- Job: hold a tractor's top link in the boom of a timber grapple.
- Size class: ISO 730 category 2, 25.4 mm.
- Datum: the outer face of the left boom side, where the pin enters. The sides fill 0 to 10 mm and 84 to 94 mm, with 25.9 mm holes.
- The link's ball is 51 mm wide and hangs loose between the sides until the pin is through.
- Load: 40 kN across the pin, from the ball.
- One person fits it, holding the heavy link with the other hand and unable to see the far hole.
- Kept outdoors; it must stay in over rough ground.
- Needed: 300 a year.

Each boom side takes 20 kN, about 29 mm from the ball's quarter point. That bends the pin with 585 N·m, or 364 MPa at 25.4 mm. S355 would just yield, so the pin is turned from tempered 42CrMo4 and zinc-plated.

Fitting it one-handed decides the shape. Beyond 112 mm the pin steps down over a short cone to a 19 mm nose, and the pin is 167 mm long under its head, 175 mm overall. The nose passes the loose ball and finds the far hole when the full diameter has barely entered the ball.

The head is 32 mm wide and 8 mm thick. A 4.5 mm cross hole at 98 mm, just outside the far side, takes a 4 mm spring cotter. A linch pin's ring would have to swing over the 69 mm of pin that lies beyond this hole.

The model, in CadQuery:

```python
"""Top link pin."""

import cadquery as cq

TOP_PIN_D = 25.4
TOP_PIN_TIP_D = 19  # a nose that finds the top link's ball and the far cheek
COTTER_D = 4
TOP_PIN_LENGTH = 167
TOP_PIN_STEP = 112
TOP_COTTER = 98


def turn(*corners):
    """Revolves corners (diameter, z) about the z axis."""
    outline = [(d / 2, z) for d, z in corners]
    return cq.Workplane("XZ").polyline(outline).close().revolve(360, (0, 0), (0, 1))


def cross_hole(d, height):
    return cq.Workplane("YZ").center(0, height).circle(d / 2).extrude(TOP_PIN_D, both=True)


def pin_head(d, t):
    return [(d - 2, -t), (d, 1 - t), (d, 0)]


TOP_PIN = [
    *pin_head(32, 8),
    (TOP_PIN_D, 0),
    (TOP_PIN_D, TOP_PIN_STEP),
    (TOP_PIN_TIP_D, TOP_PIN_STEP + 4),
    (TOP_PIN_TIP_D, TOP_PIN_LENGTH - 2),
    (TOP_PIN_TIP_D - 4, TOP_PIN_LENGTH),
]

piece = turn((0, TOP_PIN[0][1]), *TOP_PIN, (0, TOP_PIN[-1][1]))
result = piece.cut(cross_hole(COTTER_D + 0.5, TOP_COTTER))
```
